We need a cable tube for the middle of a robot joint; 200 a year. It turns with the joint's output flange, keeps the cables off the spinning motor shaft and carries the joint's angle to the far end.

Measure from the flange's outer face, inward. The flange has a recess 29.5 mm across and 1.5 deep, then a 23 mm bore to 4.5. The motor shaft runs from 5 to 130 with a 24 mm bore, at up to 3,030 rpm. A 20 x 32 x 7 ball bearing sits from 132 to 139. The magnetic encoder ring has a 20 mm bore and sits from 139 to 145.

Three 2.4 mm cores pass through and twist with the joint. Their plugs, up to 10.8 x 5.2 mm, must pass one at a time. The space is dry, and the load is only bearing drag.

The load is slight, so roundness and a smooth bore decide. I turn it from thick-walled 6061 tube, 145 mm long. The bore is 16 mm; the largest plug is about 12 mm across its corners. A 1 mm flare at the mouth spares the twisting cores a sharp edge.

A head 29 mm across and 1.5 thick lies sunk in the flange and squares the tube. Behind it a 22.97 mm seat leaves 0.03 mm for retaining compound. That seat ends at 4.5, before the shaft begins. The body is 22 mm, which leaves 1 mm all round inside the spinning shaft.

At 131.5 it steps down to 19.97 mm for bearing and encoder ring. One diameter serves both, so they are turned true to each other, and the step stays 0.5 mm clear of the bearing.

CAD program (OpenSCAD, mm):

```openscad
// Centre tube 25. z runs inward, and the flange's outer face lies at z = -17.5.

$fn = 96;

EDGE = 0.25;  // lead-in on a turned edge
ADAPTER_T = 5;
SEAL_W = 4;
END_PLATE_T = 7;
BEARING_W = 7;
RETAIN = 0.03;  // play of a ring that sits in retaining compound
TUBE_HEAD_T = 1.5;  // the centre tube's head lies sunk in the output flange
BELL = 1;  // its mouth is flared for the harness
CODE_W = 4;  // the encoder rings' tracks; each is level with the middle of its head
READER = [8, 16, 8];  // read head: radial, across, high

gear_l = 34;
stack = 23;
coil = 5.5;  // height of the end windings
tube_d = 22;
tube_bore = 16;
tube_bearing = [6804, 20, 32, 7];  // number, bore, outside, width
posts = [30, 20, 20];  // standoffs under carrier, board and cable plate

seat = gear_l + ADAPTER_T;
stack_z = seat + 1.5 + coil;
back = stack_z + stack + coil + 3;
brake_z = back + END_PLATE_T;
carrier_z = brake_z + posts[0];
carrier_t = tube_bearing[3];
carrier_top = carrier_z + carrier_t;
tube_end = carrier_top + (READER[2] + CODE_W) / 2;
tube_foot = tube_d + 1;
tube_head = tube_d + 7;

SEAM = 0.5;  // running gap between two links
HUB_L = 17.5;
NOSE_SEAL_Z = -SEAM - BEARING_W - 1;  // the seal lies in front of the shaft's bearing
NOSE_END = NOSE_SEAL_Z - SEAL_W;

// The solid that is revolved from (diameter, z) points.
module turn(outline) {
    rotate_extrude()
        polygon([for (p = outline) [p[0] / 2, p[1]]]);
}

// Its head stops and squares it in the output flange, and its bore passes the harness's plugs, one after the other.
module centre_tube() {
    journal = tube_bearing[1] - RETAIN;
    foot = tube_foot - RETAIN;
    shoulder = NOSE_END - SEAM;
    step = carrier_z - SEAM;
    head_z = TUBE_HEAD_T - HUB_L;

    turn([
        // flared mouth
        [tube_bore, BELL - HUB_L],
        [tube_bore + 2 * BELL, -HUB_L],
        // head
        [tube_head - 2 * EDGE, -HUB_L],
        [tube_head, -HUB_L + EDGE],
        [tube_head, head_z - EDGE],
        [tube_head - 2 * EDGE, head_z],
        // foot
        [foot, head_z],
        [foot, shoulder],
        // body
        [tube_d, shoulder],
        [tube_d, step - EDGE],
        [tube_d - 2 * EDGE, step],
        // journal
        [journal, step],
        [journal, tube_end - EDGE],
        [journal - 2 * EDGE, tube_end],
        [tube_bore + 2 * EDGE, tube_end],
        [tube_bore, tube_end - EDGE]
    ]);
}

centre_tube();
```
